When an air regulator's valve shuts, this part makes the seal between the moving aluminium valve and the body. It covers the valve's flat Ø15 mm flange, from whose centre a Ø5 mm nose rises 3 mm; with the valve shut, the body's seat, a flat land of Ø12 to 13 mm, stands 1.0 mm above the flange, and the valve opens by moving 1.5 mm away. A spring closes it with 30 N, the valve can shift 0.1 mm sideways, and damp air that may carry oil surrounds it at 1.0 MPa, or 1.5 MPa at proof, between 0 and 60 °C. Yearly need: 100,000.

A plain rubber ring is enough here, because the seat already has the narrow edge. The land measures π/4 × (13² − 12²) = 20 mm², so 30 N presses on it with 1.5 MPa.

The ring is 1.2 mm thick in a 1.0 mm gap. The seat therefore sinks in by 0.2 mm, which takes up small errors of flatness and bits of fine dirt. It reaches from the nose at Ø5 mm to the flange's edge at Ø15 mm. That leaves 1 mm of rubber outside the seat, far more than the 0.1 mm of side play, and the whole flange serves as bonding area.

NBR is chosen for the oil. Bare aluminium wouldn't hold it, so the flange is first degreased, roughened and coated with a bonding agent for NBR. The rubber is then moulded hot on to the coated flange and bonds there as it cures, so no screw or retaining lip stands in the air's way, and passing air can't lift an edge.

The part in FreeCAD (millimetres):

```python
"""Poppet face."""

import FreeCAD as App
import Part
from FreeCAD import Vector

POPPET_D = 15
FACE_T = 1.2
NOSE_D = 5


def tube(outside, bore, low, high):
    base = Vector(0, 0, low)
    outer = Part.makeCylinder(outside / 2, high - low, base)
    inner = Part.makeCylinder(bore / 2, high - low, base)
    return outer.cut(inner)


face = tube(POPPET_D, NOSE_D, 0, FACE_T)

result = face
Part.show(result)
```
